A sprung ejector plate on three steel pins has to settle on work that lies up to 3° skew, without jamming. This part guides one pin and stops it. Datum: its lower face, z = 0.
- Pin: 12 mm across, sliding 9 mm, with a 15 mm collar that comes up against the lower face under 49 N at every release.
- Seat: a 16 mm bore in an aluminium cover, from z = 0 to 8. Above it is a lip with a 12.8 mm hole; below it an 18 mm hole.
- It goes in from below and must stay in without screws or glue.
- Greased at assembly, then after each million cycles; coolant mist.
- Three per gripper, 900 a year.

A full-length close bore would hold the pin upright and jam as soon as the plate tilts. So the guiding land is only 3 mm long, at the top, and loose: 12.4 mm, closing to about 12.37 when pressed in. One pin can lean nearly 6 degrees in it, which leaves room for three pins tied to one plate. Below the land the bore opens to 13.4 mm.

That opening still leaves the collar a ring from 13.4 to 15 mm to stop on. The spring's 49 N on those 36 mm² is 1.4 MPa.

Phosphor bronze runs well on a greased steel pin. The bush is turned from bar, inside and outside in one chucking, so bore and seat are concentric. The outside is 16.05 mm for the press fit, with a chamfer at the upper end to lead it in.

CAD program (build123d, mm):

```python
"""Post bush."""

from build123d import *

LEAD_IN = 0.5
BUSH_D = 16
BUSH_L = 8
BUSH_PRESS = 0.05
BUSH_BORE, BUSH_LAND, BUSH_RELIEF_D = 12.4, 3, 13.4  # a short, loose land lets the ejector plate tilt about 3.7 degrees to lie on skew work
DOWN = (Align.CENTER, Align.CENTER, Align.MAX)
UP = (Align.CENTER, Align.CENTER, Align.MIN)


def from_below(points, z=0):
    return Locations(*[Location((x, y, z), (180, 0, 0)) for x, y in points])


def hole(d, depth):
    Cylinder(d / 2, depth, align=DOWN, mode=Mode.SUBTRACT)


# Guides a post, and stops its collar
with BuildPart() as bush:
    Cylinder((BUSH_D + BUSH_PRESS) / 2, BUSH_L, align=UP)
    chamfer(bush.edges().filter_by(GeomType.CIRCLE).sort_by(Axis.Z)[-1], LEAD_IN)
    with from_below([(0, 0)]):
        hole(BUSH_BORE, BUSH_L)
        hole(BUSH_RELIEF_D, BUSH_L - BUSH_LAND - LEAD_IN)
    with from_below([(0, 0)], BUSH_L - BUSH_LAND - LEAD_IN):
        Cone(BUSH_BORE / 2, BUSH_RELIEF_D / 2, LEAD_IN, align=DOWN, mode=Mode.SUBTRACT)

result = bush.part
```
